A micro servo's motor turns at 25,800 rpm on 6.0 V and drives the first wheel of a gear train. This part is the driving gear on the motor's shaft.

Heights are from the end face of the motor's nose, in mm.

- Motor shaft: plain, 0.8 diameter, ending at 1.9. No flat, no thread.
- Driven wheel: 65 teeth, module 0.15, 20 degrees, profile shift -0.75, tips 9.9 across, teeth thinned by 0.03 for backlash, from 0.4 to 1.0. Centres 5.7 apart, and up to 0.06 more in the worst case.
- Reduction: 65:11.
- Another wheel passes overhead at 2.4.

Peak torque is 2.4 mN m, reversing constantly. The gear must never slip on the shaft, and its teeth must run true to its bore within 0.04. The train is greased. We make 100,000 a year, and our hobs start at module 0.3.

Module 0.15 is below our hobs, so the 11 teeth are metal injection moulded, in 42CrMo4.

The shaft is plain, so a press fit alone must carry the torque. The bore is reamed right through to 0.785 mm, for a nominal 0.015 mm of grip. The gear is 1.8 mm long, three times the wheel's width, to give that fit its length. It is quenched and tempered to about 320 HV before the bore is reamed: as sintered, the teeth would be too soft for a contact pressure of nearly 900 MPa at peak torque, and reaming last keeps the change of size out of the fit.

Eleven teeth at 20 degrees would be undercut without a profile shift of about 0.35. The shift of 0.75 answers the wheel's -0.75 and thickens the roots. Tips are 2.12 mm across.

The root circle is 1.4 mm, only as deep as the wheel's tips need plus 0.05 mm. That leaves a rim of 0.31 mm round the bore. Contact ratio is about 1.46, and stays above 1 with the centres 0.06 mm wide.

The model, in build123d:

```python
"""Motor pinion; z = 0 is its end toward the motor, 0.1 above the end face of the motor's nose."""

from math import acos, cos, degrees, pi, radians, sin, tan
from build123d import *

LEAD_IN = 0.15
FINE = 0.15
FINE_ANGLE = 20
FINE_SHIFT = 0.75
MOTOR_TEETH = 11
FINE_WHEEL_TEETH = 65
MOTOR_PINION_D = 2.12
WHEEL_D = 9.9
ROOT_ROUNDING = 0.3  # of the module
ROOT_ROOM = 0.05
EDGE_BREAK = 0.1
MOTOR_PINION_W = 1.8
MOTOR_SHAFT_D = 0.8
MOTOR_PINION_BORE = MOTOR_SHAFT_D - 0.015  # this press fit alone carries the motor's torque


def bore(d, x, y, mouth, end, lead_in=LEAD_IN):
    """A round hole along Z with a lead-in at its mouth."""
    with BuildPart() as hole:
        with BuildSketch(Plane.XZ):
            Polygon((0, 0), (d / 2 + lead_in, 0), (d / 2, 2 * lead_in), (d / 2, abs(end - mouth)), (0, abs(end - mouth)), align=None)
        revolve(axis=Axis.Z)
    return Plane((x, y, mouth), z_dir=(0, 0, end - mouth)) * hole.part


def polar(r, angle):
    return r * cos(radians(angle)), r * sin(radians(angle))


def gear(module, angle, teeth, shift, tip_d, root_d, backlash=0.0):
    """An involute spur gear with round roots, one tooth on +X; each flank is two arcs."""
    alpha, pitch, tip_r, root_r = radians(angle), 360 / teeth, tip_d / 2, root_d / 2
    base_r = module * teeth / 2 * cos(alpha)
    foot_r = max(base_r, root_r + ROOT_ROUNDING * module)
    flank = [foot_r + (tip_r - foot_r) * share for share in (0, 0.1, 0.3, 0.6, 1)]

    def edge(r, tooth, side):
        pressure = acos(min(base_r / r, 1))
        half = (pi / 2 + 2 * shift * tan(alpha) - backlash / module) / teeth + (tan(alpha) - alpha) - (tan(pressure) - pressure)
        return polar(r, tooth * pitch + side * degrees(half))

    outline = []
    for k in range(teeth):
        outline += [*(edge(r, k, -1) for r in flank), polar(tip_r, k * pitch), *(edge(r, k, 1) for r in reversed(flank)), polar(root_r, (k + 0.5) * pitch)]
    outline.append(outline[0])
    with BuildSketch() as sketch:
        add(Face(Wire([Edge.make_three_point_arc(*outline[k:k + 3]) for k in range(0, len(outline) - 1, 2)])))
    return sketch.sketch


def pinion_root_d(module, teeth, wheel_teeth, root_room=ROOT_ROOM):
    """No deeper than the wheel's tips need, which leaves the most rim round the bore."""
    return module * (teeth + wheel_teeth) - WHEEL_D - 2 * root_room


def fine_pinion_teeth(teeth, tip_d):
    return gear(FINE, FINE_ANGLE, teeth, FINE_SHIFT, tip_d, pinion_root_d(FINE, teeth, FINE_WHEEL_TEETH))


with BuildPart() as pinion:
    extrude(fine_pinion_teeth(MOTOR_TEETH, MOTOR_PINION_D), amount=MOTOR_PINION_W)
    add(bore(MOTOR_PINION_BORE, 0, 0, 0, MOTOR_PINION_W, EDGE_BREAK / 2), mode=Mode.SUBTRACT)

result = pinion.part
```
